This board carries the electronics in a watertight case. Datum: the middle of the case's floor, x along its short side; sizes in mm.

- Flat floor: 205 × 280, corner radius 12. Nothing may scratch it.
- Four bushes at (±88, ±36) hold the board down: 15 shank, 19 brim with its underside 5 above the floor.
- Two steel feet, 170 × 22 and 2 thick, lie from 60 to 82 on either side of y = 0 and press down with 1.7 kN together. Their inner edge is a bend of 4 outside radius, so 18 of the width lies flat. Screws, 2.9 × 9.5, at x = −76, 0, 76 and y = ±75.5.
- Battery 150 × 46 at (0, 32); a pair, 36 × 52 together, at (76, 110). Each is held by 20 wide straps, 1.5 thick, and comes out by hand.
- Circuit boards, 1.6 thick on 6 high spacers: 110 × 52 at (−40, ±110), 100 × 42 at (−50, −37), 98 × 62 at (50, −27). Holes lie 4 in from their edges, for 2.9 × 16 screws.
- One a year.

Steel feet and circuit boards screw down from above, so the board needs a material that holds small screws anywhere: plywood. A 16 mm screw passes 1.6 mm of circuit board and a 6 mm spacer, which leaves 8.4 mm. A thickness of 9 mm takes that and keeps the point off the case.

The outline is 204 × 280 mm with 14 mm corners, so it lies on the flat of the floor. Under the flat of the steel feet the pressure is only 1,700 / (2 × 170 × 18) = 0.28 MPa.

The rest is routed. Counterbores of 20 mm, 4 mm deep, leave 5 mm of wood under the bushes' brims. Pockets 3 mm deep stop the batteries from sliding. Straps pass through 26 × 3 mm slots and along grooves 2.5 mm deep in the underside, so that the board still lies flat. Where a groove runs under a pocket, 3.5 mm of wood remains. The 22 pilot holes are 2.2 mm.

The model, in build123d:

```python
"""Floor board."""

from build123d import *

BEARER_X = 88
BOLT_Y = 36
BUSH_D = 15
BUSH_HOLE = BUSH_D + 0.5
FLOOR_X, FLOOR_Y, FLOOR_T, POCKET_DEPTH, PILOT_D = 204, 280, 9, 3, 2.2
BOLT_SEAT_D, BOLT_SEAT_DEPTH = 20, 4
BRACE_Y = 61
BRACE_SCREW_Y = 14.5
BRACE_FOOT_SCREWS = (-76, 0, 76)
MAIN_PACK, MAIN_PACK_AT, MAIN_STRAPS_X = (150, 46, 48), (0, 32), (-40, 40)
SONAR_PACK, SONAR_PACKS_AT = (18, 52, 30), (76, 110)
STRAP_SLOT = (26, 3)
STRAP_GROOVE = 2.5
BOARD_INSET = 4
MOTOR_BOARD, MOTOR_BOARDS_AT = (110, 52), [(-40, -110), (-40, 110)]
INTERFACE_BOARD, INTERFACE_AT = (100, 42), (-50, -37)
POWER_BOARD, POWER_AT = (98, 62), (50, -27)
SIDES = (-1, 1)
CASE_BOLTS = [(a * BEARER_X, b * BOLT_Y) for a in SIDES for b in SIDES]


def board_holes(size):
    return [(a * (size[0] / 2 - BOARD_INSET), b * (size[1] / 2 - BOARD_INSET)) for a in SIDES for b in SIDES]


def shifted(points, at):
    return [(at[0] + x, at[1] + y) for x, y in points]


BOARDS = [("Motor controller", MOTOR_BOARD, at) for at in MOTOR_BOARDS_AT] + [("Interface board", INTERFACE_BOARD, INTERFACE_AT), ("Fuse board", POWER_BOARD, POWER_AT)]
BRACE_SCREWS = [(x, side * (BRACE_Y + BRACE_SCREW_Y)) for side in SIDES for x in BRACE_FOOT_SCREWS]
FLOOR_PILOTS = [p for _, size, at in BOARDS for p in shifted(board_holes(size), at)] + BRACE_SCREWS
FLOOR_POCKETS = [(MAIN_PACK_AT, MAIN_PACK[0] + 3, MAIN_PACK[1] + 2), (SONAR_PACKS_AT, 2 * SONAR_PACK[0] + 2, SONAR_PACK[1] + 3)]
FLOOR_R, POCKET_R = 14, 3
MAIN_STRAP, SONAR_STRAP = (MAIN_PACK[1], MAIN_PACK[2]), (2 * SONAR_PACK[0], SONAR_PACK[2])
STRAPS = [((x, MAIN_PACK_AT[1]), 90, MAIN_STRAP[0]) for x in MAIN_STRAPS_X] + [(SONAR_PACKS_AT, 0, SONAR_STRAP[0])]

length, width = STRAP_SLOT
with BuildPart() as board:
    with BuildSketch():
        RectangleRounded(FLOOR_X, FLOOR_Y, FLOOR_R)
        with Locations(*FLOOR_PILOTS):
            Circle(PILOT_D / 2, mode=Mode.SUBTRACT)
        for at, turn, span in STRAPS:
            with Locations(Location(at, turn)):
                with GridLocations(span + width, 0, 2, 1):
                    SlotOverall(length, width, rotation=90, mode=Mode.SUBTRACT)
    extrude(amount=FLOOR_T)
    with Locations(*[(x, y, FLOOR_T) for x, y in CASE_BOLTS]):
        CounterBoreHole(BUSH_HOLE / 2, BOLT_SEAT_D / 2, BOLT_SEAT_DEPTH)
    with BuildSketch(Plane.XY.offset(FLOOR_T)):
        for at, *size in FLOOR_POCKETS:
            with Locations(at):
                RectangleRounded(*size, POCKET_R)
    extrude(amount=-POCKET_DEPTH, mode=Mode.SUBTRACT)
    with BuildSketch():
        for at, turn, span in STRAPS:
            with Locations(at):
                RectangleRounded(span + 2 * width + 2, length + 2, POCKET_R, rotation=turn)
    extrude(amount=STRAP_GROOVE, mode=Mode.SUBTRACT)

result = board.part
```
